Lay out the face of a 150 kg bathroom scale, read from standing height. One clockwise turn of the needle is 150 kg, starting from the mark nearest the user's feet. Show every kilogram, and pounds in steps of two (1 lb = 0.4536 kg). The figures and all ink are added later and are not part of this job. The needle reaches 80 mm from the axis. The face lies on the floor of a round housing with an inside radius of 93 mm, and is glued there. A collar 31 mm across comes up through the middle. A key 7.6 mm wide, at 225° anticlockwise from the user's right, reaches in to a radius of 92.2 mm. A clear cover's wall ends 2 mm above the housing floor, near the edge. Damp air, 50,000 a year.

White ABS, 1.5 mm thick, leaves 0.5 mm under the cover's wall. The disc has a radius of 92.6 mm, and its middle hole clears the collar by 0.2 mm. A notch 7.8 mm wide takes the key, so the zero mark points at the feet while the glue sets.

The kilogram ring has a radius of 63.5 mm. Its 150 ticks are 2.4° or 2.66 mm apart, and the needle sweeps right across them. The pound ring lies outside at 85 mm, with its short ticks starting 1 mm beyond the needle's tip. Two pounds there are about 3.2 mm.

Ticks grow from 4 to 5.5 and 7 mm at every fifth and tenth kilogram, so the eye can count without reading each one. They are sunk 0.5 mm by the mould itself. That way the scale divisions sit in the tool, and they cannot wear off or be printed off centre.

CAD program (CadQuery, mm):

```python
"""Dial face. Kilograms inside and steps of two pounds outside, clockwise from the mark nearest the feet."""

import cadquery as cq

WALL = 2
COLLAR_R = 15.5
FACE_R, FACE_T = 92.6, 1.5
CAPACITY, LB, KG_R, LB_R = 150, 0.4536, 63.5, 85
LONG_TICK, MIDDLE_TICK, SHORT_TICK, LINE_W, TICK_DEPTH = (0.9, 7), (0.6, 5.5), (0.6, 4), 0.4, 0.5
KEY_ANGLE, KEY_R, KEY_W = 225, 92.2, 7.6  # keys face and cover to the housing

ticks = [(KG_R, kg, SHORT_TICK if kg % 5 else MIDDLE_TICK if kg % 10 else LONG_TICK) for kg in range(CAPACITY)]
ticks += [(LB_R, lb * LB, SHORT_TICK if lb % 10 else LONG_TICK) for lb in range(0, int(CAPACITY / LB), 2)]

face = (
    cq.Workplane("XY")
    .circle(FACE_R)
    .circle(COLLAR_R + 0.2)
    .extrude(FACE_T)
    .polarArray(KEY_R - 0.3, KEY_ANGLE, 360, 1)
    .rect(WALL, KEY_W + 0.2, centered=(False, True))
    .cutBlind(FACE_T)
)

for r in (LB_R, KG_R):
    ring = (
        cq.Workplane("XY", origin=(0, 0, FACE_T))
        .circle(r + LINE_W / 2)
        .circle(r - LINE_W / 2)
        .extrude(-TICK_DEPTH)
    )
    face = face.cut(ring)

for size in (LONG_TICK, MIDDLE_TICK, SHORT_TICK):
    places = [
        cq.Location((0, 0, 0), (0, 0, 1), -360 * kg / CAPACITY) * cq.Location((0, -r, 0))
        for r, kg, tick in ticks
        if tick == size
    ]
    marks = (
        cq.Workplane("XY", origin=(0, 0, FACE_T))
        .pushPoints(places)
        .rect(*size, centered=(True, False))
        .extrude(-TICK_DEPTH)
    )
    face = face.cut(marks)

result = face
```
